An infrared lamp on a teaching robot must shine forward only, because a receiver sits above and behind it. This cap goes over the lamp's front.

- Measured from the face of the tube behind it, which is 7.3 mm across, the lamp stands out 5.6 mm. Its body is 5 mm in diameter for the first 3.2 mm and domed beyond.
- Light may leave only through the front, by an opening smaller than the lamp.
- It must butt against the tube without a gap for light.
- Pupils push it on and pull it off by hand; it has to stay on through knocks.
- Nothing limits its length ahead, but the lamp's thin leads carry its weight.
- Indoors, 6,000 a year.

The cap has to grip a round lamp without glue and block infrared, so I mould it in PA6 coloured with carbon black, which gives a little under the grip ribs without cracking. The pigment matters, because some black dyes let infrared through.

It is 7 mm long. The lamp's tip ends 5.6 mm in, and the front lip starts at 6.1 mm, so the lip never touches the dome and the foot can close fully against the tube. The lip is 0.9 mm thick with a 3.8 mm opening, smaller than the 5 mm lamp, which cuts off light to the sides.

The bore is 5.1 mm at the foot. Six ribs inside it take up the clearance and press on the lamp with 0.2 mm of interference on the diameter. They start 0.3 mm in and have a lead-in, so the cap starts easily by hand.

The foot is 7.3 mm across to match the tube. From there the outside tapers by 0.6° to a rounded front edge, so the part releases from the mould.

CAD program (OpenSCAD, mm):

```openscad
// Lamp shield.

$fn = 96;

CASE_DRAFT = 0.6;
// ribs of the moulded press fits
CRUSH_RIBS = 6;
CRUSH_RIB_D = 0.6;
CRUSH = 0.2;
TUBE_D = 7.3;
SHIELD_L = 7;
SHIELD_MOUTH = 3.8;
LAMP_PLAY = 0.1;  // the bore's clearance on the lamp's diameter, between the ribs
LED_D = 5;

r = TUBE_D / 2;
bore = (LED_D + LAMP_PLAY) / 2;
end = SHIELD_L - 0.9;
rim_r = 0.4;  // rounding of the outer rim

function lean(height) = height * tan(CASE_DRAFT);

// Ribs along Z that grip a lamp of diameter d, each with a lead-in at the mouth.
module crush_ribs(d, mouth, root) {
    rib_r = CRUSH_RIB_D / 2;
    for (k = [0 : CRUSH_RIBS - 1])
        rotate([0, 0, 360 * (k + 0.5) / CRUSH_RIBS])
            translate([d / 2 + rib_r - CRUSH / 2, 0, 0])
                rotate_extrude()
                    polygon([
                        [0, mouth],
                        [rib_r / 2, mouth],
                        [rib_r, mouth + 0.6],
                        [rib_r, root],
                        [0, root]
                    ]);
}

module profile() {
    rim_z = SHIELD_L - rim_r;
    rim_x = r - lean(rim_z) - rim_r / cos(CASE_DRAFT);
    steps = 24;
    polygon(concat(
        [[bore + 0.2, 0], [r, 0]],
        [for (i = [0 : steps])
            let (a = CASE_DRAFT + (90 - CASE_DRAFT) * i / steps)
            [rim_x + rim_r * cos(a), rim_z + rim_r * sin(a)]],
        [
            [SHIELD_MOUTH / 2, SHIELD_L],
            [SHIELD_MOUTH / 2, end],
            [bore - lean(end), end],
            [bore, 0.2]
        ]
    ));
}

union() {
    rotate_extrude() profile();
    crush_ribs(LED_D, 0.3, end + 0.1);
}
```
